A flapping robot's power board, 0.075 mm thick and carrying some 60 mg of components, is too limp to hang from the body alone; stiffen one face and tie it to the body. With x from the body's middle and z from the floor, in mm, the board spans x = -8.8 to 8.8 and z = 0.75 to 7.7. In the stiffener's own layer a body web with its lower edge at z = 7.45 runs from x = -0.5 to 11.85, with a tongue above z = 7.7 that reaches x = -0.9 and a notch 0.54 wide and 0.32 deep at x = 9.2; on the board's other face a second web, z = 7.45 to 8.95, runs from x = 0.5 to -11.85. Lead pads are centred on x = 7.35 and -7.35. Twenty a year are needed.

A frame round the edges stiffens the board and leaves its middle free for parts. I laser-cut it in one piece from 0.08 mm carbon-epoxy: sides 0.55 mm wide, bottom 0.28 mm. The sides' inner edges stay 0.9 mm from the lead pads' centres, since carbon conducts.

The two upper corners differ because the webs do. At +x the frame butts under the web in its own layer, and a tab 0.5 x 0.3 mm keys into the notch, which fixes the body lengthwise. At -x that layer is free, so an ear 0.8 x 1.5 mm laps the second web, and a bar 0.25 mm high clamps the board's top edge against it. The ear lies past the board's end, so gel glue must fill the 0.075 mm between ear and web. The bar stops at x = -0.52, a glue gap short of the first web. Gussets 0.8 mm wide and 1.4 mm high carry the load out to both corners.

CAD program (build123d, mm):

```python
"""Board border. Stiffens the board's edges and hangs it on the body. At +x it butts under the web in its own layer and keys into it.
At -x an ear laps the web on the board's other face, and a bar clamps the board's top edge to that web.
Drawn flat: x runs along the body from its middle, y is the height above the floor, and z the thickness, from the board's face outward."""

from build123d import *

CARBON = 0.08  # thickness of the carbon-epoxy sheet
EASE = 0.05  # radius of cut inside corners
GLUE = 0.02  # bond line in a slot, a side
SPINE_Z = 8.2
TONGUE_STEP = 0.5  # below its tongue, the web in the border's layer starts this far to the -x side of the middle
WEB_H = 1.5  # height of each web, centred on SPINE_Z
WEB_WINDOW_H = 1.0
WEB_BOTTOM = SPINE_Z - WEB_H / 2
KEY_X, KEY_W, KEY_H = 9.2, 0.5, 0.3  # the border's tab in the web's lower edge
BOARD_L, BOARD_BOTTOM = 17.6, 0.75
BOARD_TOP = SPINE_Z - WEB_WINDOW_H / 2  # the board laps the webs up to their windows, which are centred on SPINE_Z
BORDER_SIDE, BORDER_BOTTOM, GUSSET = 0.55, 0.28, (0.8, 1.4)


def inside_corners(sketch):
    """The corners of a flat outline that the beam can't reach into."""
    face, found = sketch.face(), []
    for vertex in face.vertices():
        at = Vector(vertex)
        ways = [e % 0 for e in face.edges() if (e @ 0 - at).length < 1e-6] + [-(e % 1) for e in face.edges() if (e @ 1 - at).length < 1e-6]
        if len(ways) == 2 and (between := ways[0] + ways[1]).length > 0.1 and not face.is_inside(at + between.normalized() * 0.003):
            found.append(vertex)
    return found


out, inner, (gusset_l, gusset_h) = BOARD_L / 2, BOARD_L / 2 - BORDER_SIDE, GUSSET
with BuildPart() as part:
    with BuildSketch() as outline:
        Polygon((0, BOARD_BOTTOM), (out, BOARD_BOTTOM), (out, WEB_BOTTOM - gusset_h), (out + gusset_l, WEB_BOTTOM), (inner, WEB_BOTTOM),
                (inner, BOARD_BOTTOM + BORDER_BOTTOM), (0, BOARD_BOTTOM + BORDER_BOTTOM), align=None)
        mirror(about=Plane.YZ)
        with Locations((KEY_X, WEB_BOTTOM)):
            Rectangle(KEY_W, KEY_H, align=(Align.CENTER, Align.MIN))
        with Locations((-out, WEB_BOTTOM)):
            Rectangle(gusset_l, WEB_H, align=(Align.MAX, Align.MIN))
            Rectangle(out - TONGUE_STEP - GLUE, BOARD_TOP - WEB_BOTTOM, align=Align.MIN)
        fillet(inside_corners(outline.sketch), EASE)
    extrude(amount=CARBON)

result = part.part
```
